A toy rabbit built from 24 mm blocks needs one angled piece that serves as both ear and paw, 80,000 a year. Either arm is pushed by hand onto two split pegs 12 mm apart, the nearer one 6 mm from the block's edge (chamfered 0.4 mm), and the other arm must be able to hug that edge; as an ear it should rise about 40 mm. The pegs are 5.45 mm at the root and 6 mm long, with a bead 5.8 mm across whose back flank bears 4.2 mm from the block's face. Free parts of the arms should take more pegs at 12 mm pitch, from either side, and a child may lever the tip with 10 N.

I make it a 12 × 6 mm beam bent square, with three holes in a 42.5 mm leg and two in a 30.5 mm leg. The first hole sits 6.5 mm from the other leg's inner face, which leaves 0.5 mm when that leg hugs a block's edge.

Each hole is 5.5 mm with a 1.5 mm deep recess and a 0.3 mm lead-in at both faces. From either side the narrow part ends 4.2 mm in, just where the bead's flank bears, so the bead springs out behind it.

ABS is strong enough. With 10 N on the tip, the short leg's first hole sees about 10 × 39.5 = 395 N mm. The section left there has a modulus of about 20 mm³, so the stress is near 20 MPa.

It is injection moulded. The halves part along the middle of the long leg, and two slides close round the short leg and core its holes. A stepped pocket in the outside of the bend and small dimples between the holes thin the heavy spots, which would otherwise sink.

The part in build123d (millimetres):

```python
"""L-beam. Ear and paw: the long leg lies on z = 0 along x, the short leg stands against x = 0."""

import math
from functools import cache
from build123d import *

PITCH = 12
DRAFT = 0.6
LEAD_IN = 0.3
HOLE_D = 5.5
RECESS_D, RECESS_DEPTH = 9, 1.5
GRIP_D, GRIP_L = 5.7, 0.8       # a seat that grips the bead, not used here: this beam's holes have recesses
BEAM_W, BEAM_T, BEAM_EDGE, CROWN = 12, 6, 0.7, 0.06
BEAM_INNER_R, FIRST_HOLE = 1, 6.5   # the first hole is measured from the other leg's inner face
LONG_HOLES, SHORT_HOLES = 3, 2
DIMPLE_D, DIMPLE_AT, DIMPLE_DEPTH = 2.4, 3.6, 2.2
ELBOW_POCKET = ((3.2, 7), 4.4), ((3.2, 4.6), 6.6)   # (span, depth) of its two steps
ELBOW_POCKET_W = 8.6
SEAT_MOUTH_D = 6.6


def slope(height, angle=DRAFT):
    return height * math.tan(math.radians(angle))


def both(half):
    return -half, half


def turned(*outline):
    """A solid of revolution about z from (radius, z) corners."""
    with BuildPart() as part:
        with BuildSketch(Plane.XZ):
            Polygon(*outline, align=None)
        revolve(axis=Axis.Z)
    return part.part


def level(z, way=1):
    return Plane((0, 0, z), x_dir=(1, 0, 0), z_dir=(0, 0, way))


def slab(x, y, z, r=0, angle=DRAFT):
    """A prism over the spans x and y, full size at z[0] and narrowing by its draft toward z[1]."""
    way = 1 if z[1] > z[0] else -1
    with BuildPart() as part:
        with BuildSketch(Plane((sum(x) / 2, sum(y) / 2, z[0]))):
            size = abs(x[1] - x[0]), abs(y[1] - y[0])
            RectangleRounded(*size, r) if r else Rectangle(*size)
        extrude(amount=z[1] - z[0])
        if angle:
            draft(part.faces().sort_by(Axis.Z)[1:-1], level(z[0], way), angle)
    return part.part


def post(d, z, angle=DRAFT):
    """A round post or pin on the z axis, d across at z[0] and narrowing toward z[1]."""
    return turned((0, z[0]), (d / 2, z[0]), (d / 2 - slope(abs(z[1] - z[0]), angle), z[1]), (0, z[1]))


@cache
def peg_hole(grips=False):
    """The hole through a beam whose middle lies on z = 0: on each side a lead-in and a recess for the bead, or a seat that grips it."""
    top, floor = BEAM_T / 2, BEAM_T / 2 - RECESS_DEPTH
    seat = (GRIP_D / 2, floor), (GRIP_D / 2, floor + GRIP_L), (SEAT_MOUTH_D / 2, top)
    recess = (HOLE_D / 2 + LEAD_IN, floor), (RECESS_D / 2 - 0.1, floor), (RECESS_D / 2, top)
    half = [(HOLE_D / 2, floor - LEAD_IN), *(seat if grips else recess), (0, top)]
    return turned(*[(r, -z) for r, z in half[::-1]], *half)


@cache
def dimples():
    """Two coring dimples, one in each face of a beam."""
    with BuildPart() as part:
        for way in both(1):
            add(post(DIMPLE_D, (way * BEAM_T / 2, way * (BEAM_T / 2 - DIMPLE_DEPTH)), 2))
    return part.part


def beam_section(half=False):
    """The crowned section of a beam, BEAM_W along x and BEAM_T along y."""
    w, t = BEAM_W / 2, BEAM_T / 2
    with BuildSketch() as section:
        Polygon((w, 0), (w - CROWN, t), (CROWN - w, t), (-w, 0), (CROWN - w, -t), (w - CROWN, -t), align=None)
        fillet([v for v in section.vertices() if abs(v.Y) > 1], BEAM_EDGE)
        if half:
            split(bisect_by=Plane.YZ)
    return section.sketch


def beam_leg(holes):
    """A straight leg along x from the end of the elbow, with a round end."""
    first = FIRST_HOLE - BEAM_INNER_R
    last = first + (holes - 1) * PITCH
    with BuildPart() as part:
        extrude(Plane.YZ * beam_section(), amount=last, dir=(1, 0, 0))
        revolve(Plane.YZ.offset(last) * beam_section(half=True), axis=Axis((last, 0, 0), (0, 0, -1)), revolution_arc=180)
        with Locations([(first + k * PITCH, 0) for k in range(holes)]):
            add(peg_hole(), mode=Mode.SUBTRACT)
        with Locations([(first + (k + 0.5) * PITCH, y) for k in range(holes - 1) for y in both(DIMPLE_AT)]):
            add(dimples(), mode=Mode.SUBTRACT)
    return part.part


bend, middle = BEAM_T + BEAM_INNER_R, BEAM_T / 2
with BuildPart() as part:
    with Locations((bend, 0, middle)):
        add(beam_leg(LONG_HOLES))
    with Locations(Plane((middle, 0, bend), x_dir=(0, 0, 1), z_dir=(-1, 0, 0))):
        add(beam_leg(SHORT_HOLES))
    revolve(Plane((bend, 0, middle), x_dir=(0, 1, 0), z_dir=(1, 0, 0)) * beam_section(), axis=Axis((bend, 0, bend), (0, 1, 0)), revolution_arc=90)
    for span, depth in ELBOW_POCKET:
        add(slab(span, both(ELBOW_POCKET_W / 2), (0, depth), angle=1), mode=Mode.SUBTRACT)

result = part.part
```
